We need the fixed outer gear of a small 9 to 1 planetary stage in an exoskeleton's joint drive. The sun has 12 teeth. Three planets with 42 teeth run on a 16.2 mm radius: module 0.6, 20° pressure angle, profile shift -0.3, teeth 7 mm wide.

The gear is sandwiched between two aluminium housings, 72 mm outside, whose faces are 8 mm apart; the planets' teeth run from 0.5 to 7.5 mm above the lower face. Five M3 screws pass through on a 33 mm radius at 60, 120, 180, 240 and 300°. Two 3 mm dowels stand at 90 and 270° on the same radius.

It holds back 26 N m at peak, in grease inside, with its rim open to sweaty air. The planets are slid in before it. Every gram on the leg counts. 200 a year.

The tooth count follows from the others: 12 + 2 × 42 = 96, and 1 + 96 / 12 = 9. At peak each planet pushes with 26 / (3 × 0.0288) = 300 N, so I choose toughened 42CrMo4. It is turned from bar and broached, and needs no hardening afterwards that could warp a thin ring.

The ring is 72 mm outside and 8 mm wide, to fill the gap. The teeth's ends are chamfered 0.44 mm deep at their tips so that it slides over the planets.

Two dowel holes take the torque, 26 / (2 × 0.033) = 390 N each. They are reamed to 3.03 mm, so the ring slips on without play that matters. Beside the five screw holes, 17 more of the same 3.4 mm size only save mass, about 10 g. They leave 1.9 mm to the tooth roots. Nickel plating outside keeps rust off the open rim.

The part in FreeCAD (millimetres):

```python
"""Ring gear."""

import math
import FreeCAD as App
import Part
from FreeCAD import Vector

CLEARANCE = {2.5: 2.9, 3: 3.4, 4: 4.5, 5: 5.5}
EDGE = 0.3  # lead-in on turned edges
CASE_DOWEL_HOLE = 3.03
DRIVE_D, BOLT_R = 72, 33
MODULE, PRESSURE_ANGLE, BACKLASH = 0.6, 20, 0.05
RING_TEETH = 96
SHIFT = 0.3
GEAR_W = 8
AXIS = Vector(0, 0, 1)


def polar(radius, angles, centre=0):
    return [(centre + radius * math.cos(math.radians(a)), radius * math.sin(math.radians(a))) for a in angles]


CASE_DOWELS = polar(BOLT_R, (90, 270))
RING_HOLES = [point for point in polar(BOLT_R, range(0, 360, 15)) if point not in CASE_DOWELS]  # five take the case's screws, the rest lighten the ring gear


def half_section(profile):
    points = [Vector(d / 2, 0, z) for d, z in profile]
    return Part.Face(Part.makePolygon(points + points[:1]))


def tooth_points(teeth, shift, backlash, root, tip):
    """One involute tooth on +x, as (radius, half angle) from root to tip."""
    alpha, pitch = math.radians(PRESSURE_ANGLE), MODULE * teeth / 2
    base = pitch * math.cos(alpha)
    half = (MODULE * (math.pi / 2 + 2 * shift * math.tan(alpha)) - backlash) / (2 * pitch) + math.tan(alpha) - alpha
    start = max(root, base)
    flank = [(r, half - math.tan(math.acos(base / r)) + math.acos(base / r)) for r in (start, (start + tip) / 2, tip)]
    return [(root, half)] * (root < base) + flank


def gear_outline(teeth, shift, inner=False):
    """A spur wheel; with inner, the room inside a ring gear."""
    pitch = MODULE * (teeth / 2 + shift)
    root, tip = pitch - MODULE * (1 if inner else 1.25), pitch + MODULE * (1.25 if inner else 1)
    flank = tooth_points(teeth, shift, -BACKLASH if inner else BACKLASH, root, tip)
    rising, falling = [[Vector(r * math.cos(a), side * r * math.sin(a), 0) for r, a in flank] for side in (-1, 1)]
    falling.reverse()
    next_root = App.Rotation(AXIS, 360 / teeth).multVec(rising[0])
    tooth = [Part.Arc(*rising[-3:]), Part.LineSegment(rising[-1], falling[0]), Part.Arc(*falling[:3])]
    if len(flank) > 3:
        tooth = [Part.LineSegment(*rising[:2])] + tooth + [Part.LineSegment(*falling[-2:])]
    tooth.append(Part.LineSegment(falling[-1], next_root))
    edges = [curve.toShape() for curve in tooth]
    return Part.Face(Part.Wire([edge.rotated(Vector(0, 0, 0), AXIS, k * 360 / teeth) for k in range(teeth) for edge in edges]))


RING_ROOT, RING_BORE, RING_LEAD = 59, 55.6, 0.5  # the teeth's ends are chamfered, so that they slide into mesh
RING_BLANK = [(RING_ROOT, 0), (DRIVE_D - 2 * EDGE, 0), (DRIVE_D, EDGE), (DRIVE_D, GEAR_W - EDGE), (DRIVE_D - 2 * EDGE, GEAR_W), (RING_ROOT, GEAR_W), (RING_BORE, GEAR_W - RING_LEAD), (RING_BORE, RING_LEAD)]


def ring_gear_room():
    return gear_outline(RING_TEETH, -SHIFT, inner=True)


gear = half_section(RING_BLANK).revolve(Vector(0, 0, 0), AXIS, 360)
gear = gear.cut(ring_gear_room().extrude(Vector(0, 0, GEAR_W)))
holes = [Part.makeCylinder(CLEARANCE[3] / 2, GEAR_W, Vector(x, y, 0)) for x, y in RING_HOLES]
holes += [Part.makeCylinder(CASE_DOWEL_HOLE / 2, GEAR_W, Vector(x, y, 0)) for x, y in CASE_DOWELS]
gear = gear.cut(holes)

result = gear
Part.show(result)
```
